This is the first gear after the motor in a steering servo. 2,000 are needed a year.

Heights in mm above the motor's front bearing:

- Motor shaft: 1.5 across, hardened and ground, plain, ending at 1.9 with a 0.2 chamfer
- Driven wheel: 48 teeth, module 0.3, 20°, shift −0.4, face 0.6 to 1.6, axis 8.7 away; it can rise by 0.15
- The pinion turns in a round recess 4.4 across, with its roof at 2.3
- It must not touch the bearing
- Torque 12.8 mN m at stall, in both directions
- Speed 38,300 rpm unloaded
- Greased, up to about 100 °C

Only ten teeth fit: 2 x 8.7 / 0.3 - 48 = 10. A shift of +0.4 suits the wheel and nearly clears the undercut. The tips reach 3.84 mm, which leaves 0.28 mm to the recess all round.

The pinion is 1.8 mm long, from 0.1 mm above the bearing to the shaft's end, so it covers the wheel's whole face even when the wheel rises.

The shaft is plain, so the pinion is pressed on. Its bore is reamed to 1.48 mm. Under the tooth roots the wall is only 0.5 mm, and 0.02 mm of interference stretches it by up to 1.3%, past yield. The 42CrMo4 therefore stays tempered and tough; a hardened ring could crack. Even 50 MPa of remaining pressure holds 50 x 7.5 mm² x 0.12 x 0.75 mm = 34 mN m, over twice the stall torque.

CAD program (FreeCAD, mm):

```python
"""Motor pinion. z = 0 is its lower end, 0.1 mm above the motor's front bearing."""

import math
import FreeCAD as App
import Part
from FreeCAD import Vector

MOTOR_PINION = (0.3, 10, 0.4, 0.01)
PRESSURE_ANGLE = 20


def pitch_d(gear):
    return gear[0] * gear[1]


def tip_d(gear):
    return gear[0] * (gear[1] + 2 + 2 * gear[2])


def root_d(gear):
    return gear[0] * (gear[1] - 2.5 + 2 * gear[2])


MOTOR_SHAFT_D = 1.5
MOTOR_PINION_L = 1.8
MOTOR_PINION_PRESS = 0.02


def tan(degrees):
    return math.tan(math.radians(degrees))


def polar(radius, degrees):
    return Vector(radius * math.cos(math.radians(degrees)), radius * math.sin(math.radians(degrees)), 0)


def rod(x, y, d, z0, z1):
    """A round bar from z0 up to z1: a boss, or a hole when it is subtracted."""
    return Part.makeCylinder(d / 2, z1 - z0, Vector(x, y, z0))


def half_tooth(gear, radius):
    """Half the angle that an involute tooth fills at this radius."""
    module, _, shift, thinning = gear
    involute = lambda a: math.tan(a) - a
    base = pitch_d(gear) / 2 * math.cos(math.radians(PRESSURE_ANGLE))
    thickness = module * (math.pi / 2 + 2 * shift * tan(PRESSURE_ANGLE)) - thinning
    return math.degrees(thickness / pitch_d(gear) + involute(math.radians(PRESSURE_ANGLE)) - involute(math.acos(min(1, base / radius))))


def gear_outline(gear):
    """Involute teeth with rounded roots, the first one on +x."""
    tip, root, step = tip_d(gear) / 2, root_d(gear) / 2, 360 / gear[1]
    foot = root + 0.36 * gear[0]
    flank = [(r, half_tooth(gear, r)) for r in (foot, 0.55 * foot + 0.45 * tip, tip)]
    foot_angle, tip_angle = flank[0][1], flank[-1][1]
    arcs = [
        [(r, -a) for r, a in flank],
        [(tip, -tip_angle), (tip, 0), (tip, tip_angle)],
        flank[::-1],
        [(foot, foot_angle), (root, step / 2), (foot, step - foot_angle)],
    ]
    edges = [Part.Arc(*[polar(r, k * step + a) for r, a in arc]).toShape() for k in range(gear[1]) for arc in arcs]
    return Part.Face(Part.Wire(edges))


part = gear_outline(MOTOR_PINION).extrude(Vector(0, 0, MOTOR_PINION_L))
part = part.cut(rod(0, 0, MOTOR_SHAFT_D - MOTOR_PINION_PRESS, 0, MOTOR_PINION_L))

result = part
Part.show(result)
```
